Every break in our four-pole, 690 V switch has its own arc chamber. I need an insert that holds three steel splitter plates in it and leads the gas out.

Heights count from the chamber's floor:
- The floor is 51.8 mm wide and runs from 27.6 to 45.4 mm from the pole's centre plane. The walls open by 1° upward, and a terminal crosses the top at 57.5 mm.
- The plates measure 47 x 14.5 x 1.2 mm, with a tang 12 mm wide at the rear. Their undersides lie at 26.9, 29.5 and 32.1 mm.
- Moving blades enter from the centre side.
- A fixed contact 8 mm thick hangs from the terminal and ends 45.5 mm out. Its lower edge is at 36.9 mm in the phases and 34.9 mm in the neutral.
- Two gas ports in the outer wall, about 11 mm wide, are centred 15 mm either side of the pole's axis and start at 20 mm.

One design must suit all eight breaks, 16,000 pieces a year, for 3,000 operations.

A box open at the top and toward the blades does the job: 51 mm wide, 17 mm deep and 57.1 mm high. The terminal sits 0.4 mm above it and traps it, so it needs no screw.

It is moulded in flame-retardant, glass-filled PA6, because an arc burns inside it. Every opening can be drawn toward the front or the back, so two mould halves form it without slides.

The cheeks are about 3 mm thick. Grooves 1.4 mm deep hold the plates' edges and leave at least 1.6 mm behind them. The grooves narrow to a height of 1.4 mm for plates of 1.2. Slots in the 2.5 mm back wall pass the tangs.

Two flues of 10 x 22 mm face the ports and start level with them at 20 mm. They reach up to 42 mm, past all three plates, so gas leaves straight from between them. Together their mouths measure about 430 mm². The plates' rear edges cross them and cover 72 mm², so about 360 mm² stays free.

A notch 10 mm wide passes the fixed contact. Its bottom at 34.5 mm is 0.4 mm below the neutral's edge, the lower of the two, and still 1.2 mm above the top plate. The draft lifts it by 0.13 mm toward the rear, where 0.27 mm is left below the neutral.

CAD program (OpenSCAD, mm):

```openscad
// Arc cage. X runs across the chamber, Y up from its floor, Z from the back wall toward the carrier.
// Two flues in the back wall lead the gas from between the splitters to the base's ports; the notch between them passes the knife.

$fn = 96;
eps = 0.01;

BORE_DRAFT = 0.5;
STEEP_DRAFT = 3;
ROOT_R = 1;
EDGE_R = 1;
SNUG = 0.1;  // a side, round what a moulding locates
END_PLAY = 0.4;  // lengthwise, for what lies between two pieces
SIDES = [-1, 1];
SWITCH_FLOOR = 4;
CHAMBER_R = 2;
TERMINAL_Z = 61.5;
GAP = 10;
NEUTRAL_LEAD = 2;  // the neutral makes first and breaks last
BLADE_H = 20;
CARRIER_FLOOR = 3.4;
OVERRUN = 3.5;  // room beyond each end of the stroke, in which the buffers stop the carrier
CARRIER_Z = SWITCH_FLOOR + OVERRUN;
KNIFE_Z = CARRIER_Z + CARRIER_FLOOR + BLADE_H + GAP;
CAGE_W = 51;
CAGE_Y0 = 28;
CAGE_Y1 = 45;
CAGE_CHEEK = 3.2;
CAGE_BACK = 2.5;
CAGE_FLOOR = 2.5;
CAGE_NOTCH = 10;
FLUE_W = 10;
FLUE_H = 22;
FLUE_R = 2;
FLUE_X = 15;
FLUE_Z = 35;
SPLITTER_T = 1.2;
SPLITTER_W = 47;
TANG_W = 12;
SPLITTER_PITCH = 2.6;
SPLITTER_LEVELS = [for (k = [0:2]) KNIFE_Z - GAP + k * SPLITTER_PITCH];  // all lie between the open horn and its knife

height = TERMINAL_Z - SWITCH_FLOOR - END_PLAY;
reach = CAGE_Y1 - CAGE_Y0;
levels = [for (z = SPLITTER_LEVELS) z - SWITCH_FLOOR + SPLITTER_T / 2];

// Places its children at the four corners of a w by h rectangle, inset by r.
module corners(w, h, r) {
    for (x = SIDES, y = SIDES)
        translate([x * (w / 2 - r), y * (h / 2 - r), 0])
            children();
}

// A rounded block that has its full size at z0 and narrows toward z1; it runs on by over at both ends.
module pad(w, h, r, z0, z1, taper, over = 0) {
    low = min(z0, z1) - over;
    high = max(z0, z1) + over;
    slope = sign(z1 - z0) * tan(taper);
    hull()
        corners(w, h, r)
            translate([0, 0, low])
                cylinder(h = high - low, r1 = r - (low - z0) * slope, r2 = r - (high - z0) * slope);
}

// The chamber, full size at the open face, with a rounded root round its back.
module chamber(w, h, r) {
    slope = tan(BORE_DRAFT);
    back_r = r - (reach - CAGE_BACK) * slope;
    root_x = back_r + ROOT_R * slope - ROOT_R / cos(BORE_DRAFT);
    steps = 24;
    root = [for (i = [0:steps])
        let (a = -90 + i * (90 - BORE_DRAFT) / steps)
        [root_x + ROOT_R * cos(a), CAGE_BACK + ROOT_R * (1 + sin(a))]];
    hull()
        corners(w, h, r)
            rotate_extrude()
                polygon(concat(
                    [[0, CAGE_BACK]],
                    root,
                    [[r + eps * slope, reach + eps], [0, reach + eps]]
                ));
}

// A splitter's groove, which widens toward the open face.
module groove(w, h) {
    depth = reach - CAGE_BACK + eps;
    growth = 2 * depth * tan(BORE_DRAFT);
    translate([0, 0, CAGE_BACK])
        linear_extrude(height = depth, scale = [1 + growth / w, 1 + growth / h])
            square([w, h], center = true);
}

difference() {
    translate([0, height / 2, 0])
        pad(CAGE_W, height, EDGE_R, 0, reach, BORE_DRAFT);

    translate([0, height / 2 + CAGE_FLOOR, 0])
        chamber(CAGE_W - 2 * CAGE_CHEEK, height, CHAMBER_R);

    for (y = levels)
        translate([0, y, 0]) {
            groove(SPLITTER_W + 2 * SNUG, SPLITTER_T + 2 * SNUG);
            translate([0, 0, CAGE_BACK / 2])
                cube([TANG_W + 2 * SNUG, SPLITTER_T + 2 * SNUG, CAGE_BACK + 2 * eps], center = true);
        }

    for (s = SIDES)
        translate([s * FLUE_X, FLUE_Z - SWITCH_FLOOR, 0])
            pad(FLUE_W, FLUE_H, FLUE_R, CAGE_BACK, 0, STEEP_DRAFT, eps);

    translate([0, height, 0])
        pad(CAGE_NOTCH, 2 * (TERMINAL_Z - KNIFE_Z + NEUTRAL_LEAD), CHAMBER_R, CAGE_BACK, 0, STEEP_DRAFT, eps);
}
```
